A forearm support on a wrist exerciser slides along a bare 20 mm square bar of stainless steel 304, 40 mm long, whose underside must be fixed 47 mm above the table. Under it, a strip of mild steel S235, 30 mm wide and 4 mm thick, lies flat on the table. Design the upright that joins the two permanently. The strip has a 12.2 mm through hole, and the square bar a 12.2 mm seat 3.5 mm deep. The forearm rests on it with 50 N and rocks it sideways with up to 7.6 N m. Nothing may stick out below the strip, and cheeks that straddle the square bar slide past just outside its sides. 250 are needed a year.

The height left between strip and square bar is 47 - 4 = 43 mm, so that is the length between shoulders. I turn it from 16 mm S235 bar, which welds readily to the strip and takes the same powder coat. The square bar is stainless, so its weld takes 309L filler, and it is masked before coating, since the support slides on it.

Sixteen millimetres is set by the welds more than by strength: it leaves 2 mm inside the square bar's sides for a fillet, so the weld doesn't foul the sliding cheeks. Bending is light, 7,600 N mm over a section modulus of 402 mm³, or 19 MPa.

Each end has a 12 mm spigot, 3 mm long, that locates the pieces without a fixture for position. The lower one stops 1 mm short of the strip's underside, so the strip still lies flat. The upper one is 0.5 mm shorter than its seat, so the shoulder sets the height.

The model, in build123d:

```python
"""Rotation stand. Carries the square bar above the strip. Origin on the lower shoulder, which sits on the strip, 4 mm above the table; z is up."""

from math import hypot, radians, tan
from build123d import *

BOX_W = 158
WAIST_Z = 58
DRAFT = 3
RIM_FLOAT = 3
LOWER_RIM_Z = WAIST_Z - RIM_FLOAT
SIDE_FEET = [(-100, 35), (94, 35), (-3, 81)]  # x, z
SIDE_FOOT_H = 6
LINE_Y = 29  # the forearm's line above the middle of the exerciser's box, which lies on its side
SLIDER_W = 20
PAD_Z = 46
SPIGOT_D, SPIGOT_L = 12, 3  # one at each end, locates strip and square bar for welding
BAR_T = 4
STAND_D = 16
LYING_Z = round(BOX_W / 2 - (LOWER_RIM_Z - SIDE_FEET[0][1]) * tan(radians(DRAFT)) + SIDE_FOOT_H)  # the box's middle above the table, on its side feet
STAND_L = LYING_Z + LINE_Y - PAD_Z - SLIDER_W - BAR_T  # between the shoulders; brings the forearm level with the exerciser's turning axis


def chamfered(outline):
    """A turned outline as (diameter, z) corners; a third number breaks that corner at 45 degrees."""
    corners = []
    for k, (d, z, *edge) in enumerate(outline):
        if not edge:
            corners.append((d, z))
        for other in (outline[k - 1], outline[(k + 1) % len(outline)]) if edge else ():
            share = edge[0] / hypot((other[0] - d) / 2, other[1] - z)
            corners.append((d + (other[0] - d) * share, z + (other[1] - z) * share))
    return corners


def half_section(outline):
    with BuildSketch(Plane.XZ) as section:
        with BuildLine():
            Polyline([(d / 2, z) for d, z in chamfered(outline)], close=True)
        make_face()
    return section.sketch


STAND_OUTLINE = [(0, -SPIGOT_L), (SPIGOT_D, -SPIGOT_L, 0.5), (SPIGOT_D, 0), (STAND_D, 0), (STAND_D, STAND_L), (SPIGOT_D, STAND_L), (SPIGOT_D, STAND_L + SPIGOT_L, 0.5), (0, STAND_L + SPIGOT_L)]
outline = STAND_OUTLINE

with BuildPart() as piece:
    revolve(half_section(outline), Axis.Z)

result = piece.part
```
